At one end of a toy's battery bay, two AAA cells each need a terminal. One takes a cell's plus button directly; the other has a 6 mm coil spring soldered to it. The same piece serves both. Heights are from the bay's ceiling.

- Cell: 10.3 across, axis 5.6 below. Contact force 3 N.
- Room for the plate: 10.9 wide, 11 down to the cover. Small lips about 1.05 from the end wall keep its top upright.
- Ceiling: 1.5 thick, with a window 3.6 x 1.0 over the cell's axis, 5.25 from the rib between the cells. The window reaches 0.4 behind the end wall's face. Above, the roof ends about 1.6 beyond the plate.
- Outside, a thin lead is hooked on and soldered, or a 0.5 mm fuse leg is laid flat on the piece and soldered.
- The piece must hold itself in the bay without a further part.
- Current: 0.42 A, briefly over 1 A in a short circuit.
- 120,000 a year.

One stamping does everything: a plate for the cell and a tab that holds it and takes the wire. Brass 0.4 mm thick bends and solders well and carries the current easily; nickel plating keeps the contact face clean.

The plate is 10.4 wide and 10.3 high, so it covers the cell's button and gives the spring a full seat. Its corners are rounded.

A tab 3.4 wide passes up through the window with 0.1 to spare on each side. At its root, plain corners rounded by 0.4 like the plate's own would meet the window's edges and stop the plate 0.14 below the ceiling. So the plate's top edge has a notch 0.5 wide and 0.5 deep on each side of the tab, and the plate goes right up. Once the plate is in place, the tab is bent flat onto the roof, away from the cell, with an inside radius of 0.4, equal to the sheet. That bend hangs the plate from the ceiling, while the lips and the wall keep it upright. The tab goes on for 3.4 beyond the bend. Its 1.2 mm hole lies at the roof's edge, where a wire can be hooked through before it is soldered.

The part in build123d (millimetres):

```python
"""End contact, with its tab bent over.

y runs up from the plate's lower edge, so the bay's ceiling is at y = 10.3. The cell's side is z = 0, and the tab points to +z.
BAY_TOP, BAY_CEILING and CONTACT_Z are heights above the table that the toy stands on.
"""

from build123d import *

WALL = 1.5
BAY_TOP = 15.4
BAY_CEILING = BAY_TOP - WALL
CONTACT, CONTACT_WIDTH, CONTACT_Z = 0.4, 10.4, (3.6, BAY_CEILING)
CONTACT_R, TAB_BEND, SOLDER_HOLE_D = 0.4, 0.4, 1.2
CONTACT_TAB = 3.4
NOTCH = 0.5  # width and depth, beside the tab's root: a rounded corner there would foul the window
END_TAB = (3.4, BAY_TOP)


def polygon_on(plane, points, r=0):
    with BuildSketch(plane) as sketch:
        Polygon(*points, align=None)
        if r:
            fillet(sketch.vertices(), r)
    return sketch.sketch


def outline(points, z, r=0):
    """A level polygon."""
    return polygon_on(Plane.XY.offset(z), points, r)


def plan(x0, x1, y0, y1, z, r=0):
    """A level rectangle."""
    return outline([(x0, y0), (x1, y0), (x1, y1), (x0, y1)], z, r)


def pad(x, y, z, width, length, r=0):
    """A level rectangle about its middle."""
    return plan(x - width / 2, x + width / 2, y - length / 2, y + length / 2, z, r)


def across(points, y, r=0):
    """A polygon of (x, z) that faces -y."""
    return polygon_on(Plane.XZ.offset(-y), points, r)


PLATE_HEIGHT = CONTACT_Z[1] - CONTACT_Z[0]
SOLDER_HOLE_AT = END_TAB[0] - 1.8  # beyond the bend


def bend_start(tab):
    return tab[1] - TAB_BEND - CONTACT_Z[0]


def contact_outline(width, top):
    """A plate whose tab stands straight up to top, between two notches."""
    root, notch = CONTACT_TAB / 2, CONTACT_TAB / 2 + NOTCH
    half = [(width / 2, 0), (width / 2, PLATE_HEIGHT), (notch, PLATE_HEIGHT), (notch, PLATE_HEIGHT - NOTCH), (root, PLATE_HEIGHT - NOTCH), (root, top)]
    return [*half, *((-x, y) for x, y in reversed(half))]


def clinched_contact(width, tab):
    """The tab is bent over onto the bay's roof once the plate is in its place."""
    start, half = bend_start(tab), CONTACT_TAB / 2
    with BuildPart() as part:
        extrude(outline(contact_outline(width, start + 1), 0), CONTACT)
        fillet([e for e in part.edges().filter_by(Axis.Z) if abs(e.center().X) > width / 2 - 0.1], CONTACT_R)
        split(bisect_by=Plane.XZ.offset(-start))
        revolve(across([(-half, 0), (half, 0), (half, CONTACT), (-half, CONTACT)], start), Axis((0, start, CONTACT + TAB_BEND), (1, 0, 0)), 90)
        extrude(pad(0, start + TAB_BEND + CONTACT / 2, CONTACT + TAB_BEND, CONTACT_TAB, CONTACT), tab[0])
        fillet(part.edges().group_by(Axis.Z)[-1].filter_by(Axis.Y), CONTACT_R)
    return part.part


with BuildPart() as part:
    add(clinched_contact(CONTACT_WIDTH, END_TAB))
    with Locations((0, bend_start(END_TAB) + TAB_BEND, CONTACT + TAB_BEND + SOLDER_HOLE_AT)):
        Cylinder(SOLDER_HOLE_D / 2, 2, rotation=(90, 0, 0), mode=Mode.SUBTRACT)

result = part.part
```
